A screwdriver head travels along a covered beam. This part carries it on the rails.

Datum: the rail seats' plane, midway between the rails. "Out" is forward.

- Two rail blocks, 58.8 mm long: 38 mm up and down, faces 16 mm out, M3 threads 25 × 25 mm.
- Beam cover: 56 mm up and down, front 41.5 mm out.
- Finger guards on the beam: 54.5 to 56.5 mm up and down, 19 mm out.
- Head: back 50 mm out, M5 threads 25 mm to either side, 64 mm up and down.
- Belt clamp: seat 22 mm out, 16.8 mm up, 12 mm toward the machine's middle; two M4 threads 9 mm apart.
- Sensor flag's arm: 16 mm out, 64 mm up, same offset; two M3 screws 7 mm apart.
- Buffers meet its sides 33 mm from its middle, 28 mm down.
- A stalled head pushes up with 300 N, 170 mm out.
- One shape for both heads; 600 a year.

The head hangs in front of a cover that the carriage must reach round. So the section is a C, milled from 6061-T6 bar and anodised, with both block seats faced in one set-up.

Two lips, 12 mm high, pass over and under the cover with 2 mm to spare and end 8.5 mm in front of it. The M5 screws run through them from behind, above and below the beam. Grooves of 4 × 4 mm let the finger guards run through with 1 mm all round.

The plate is 12 mm thick at the blocks and 6 mm between them, where the belt clamp needs its seat. A stalled head twists it with 300 × 0.17 = 51 N m, which the blocks take as 51 / 0.076 = 670 N each, besides 150 N upward.

At 66 mm wide it stands past the 58.8 mm blocks, so the buffers hit the carriage and not the blocks' end caps. Holes for clamp and flag lie on both sides of the middle, which makes one part fit either head.

The model, in OpenSCAD:

```openscad
// X carriage.

$fn = 96;
eps = 0.01;

SKIN = 1.21;
PITCH = [[3, 0.5], [4, 0.7], [5, 0.8]];
CLEARANCE = [[3, 3.4], [4, 4.5], [5, 5.5]];
COUNTERBORE = [[3, 6.5], [4, 8], [5, 9]];

// long 15 mm miniature guide
BLOCK_W = 32;
BLOCK_TOP = 16;
ALONG = 25;
ACROSS = 25;

BELT_PITCH = 3;
BELT_BACK = 0.8;
PULLEY_TEETH = 24;
PULLEY_R = PULLEY_TEETH * BELT_PITCH / (2 * PI);
CLAMP_T = 9;
CLAMP_MID = BELT_BACK + CLAMP_T / 2;
X_RAIL_Z = 38;
NECK_Y = -20;
NECK_Z = [53.5, 57.5];
CARRIAGE_HALF = 33;
CARRIAGE_H = 70;
CARRIAGE_LIP = 12;
CARRIAGE_Y = [-50, -BLOCK_TOP];
CARRIAGE_WEB = [-28, -22];
X_CLAMP_IN = 12;  // belt clamp and flag stand this far inboard of the carriage's middle, clear of the idler
X_FLAG_Y = 18;
X_FLAG_Z = CARRIAGE_H - CARRIAGE_LIP / 2;

lip = CARRIAGE_H - CARRIAGE_LIP;
groove = X_RAIL_Z - BLOCK_W / 2;
rear = CARRIAGE_Y[1];
half = [
    [CARRIAGE_WEB[1], groove], [rear, groove],
    [rear, NECK_Z[0]], [NECK_Y, NECK_Z[0]], [NECK_Y, NECK_Z[1]], [rear, NECK_Z[1]],
    [rear, CARRIAGE_H], [CARRIAGE_Y[0], CARRIAGE_H],
    [CARRIAGE_Y[0], lip], [CARRIAGE_WEB[0], lip]
];

function pair(half, middle = 0) = [middle - half, middle + half];

// Turn z to the front (-y) or to the back (+y).
module front() rotate([90, 0, 0]) children();
module back() rotate([-90, 0, 0]) children();

// The threads of a screw: blind with room under the tip.
module tapped(d, length, grip) {
    pitch = lookup(d, PITCH);
    depth = ceil(length - grip + 1.5 * pitch);
    translate([0, 0, -eps]) {
        cylinder(d = d, h = depth + eps);
        cylinder(d = d - pitch, h = depth + 2 * pitch + eps);
    }
}

// The clearance hole of a screw; the head is sunk where the piece is thicker than the grip.
module cleared(d, grip, thick) {
    translate([0, 0, -eps])
        cylinder(d = lookup(d, CLEARANCE), h = thick + 2 * eps);
    if (thick > grip)
        translate([0, 0, grip])
            cylinder(d = lookup(d, COUNTERBORE), h = thick - grip + eps);
}

// its lips pass over and under the beam's cover
module body() {
    translate([-CARRIAGE_HALF, 0, 0])
        rotate([90, 0, 90])
            linear_extrude(2 * CARRIAGE_HALF)
                polygon(concat(half, [for (i = [len(half) - 1 : -1 : 0]) [half[i][0], -half[i][1]]]));
}

difference() {
    body();

    // guide blocks
    for (x = pair(ALONG / 2), rail = pair(X_RAIL_Z), z = pair(ACROSS / 2, rail))
        translate([x, rear, z])
            front() cleared(3, 8.5, rear - CARRIAGE_WEB[0]);

    // hanging screws through the lips
    for (x = pair(25), z = pair(X_FLAG_Z))
        translate([x, CARRIAGE_Y[0], z])
            back() cleared(5, 26, rear - CARRIAGE_Y[0]);

    // belt clamp and flag, for either station
    for (middle = pair(X_CLAMP_IN)) {
        for (x = pair(4.5, middle))
            translate([x, CARRIAGE_WEB[1], PULLEY_R + CLAMP_MID])
                front() cleared(4, 6, CARRIAGE_WEB[1] - CARRIAGE_WEB[0]);
        for (x = pair(3.5, middle))
            translate([x, rear, X_FLAG_Z])
                front() tapped(3, 40, X_FLAG_Y + SKIN - rear);
    }
}
```
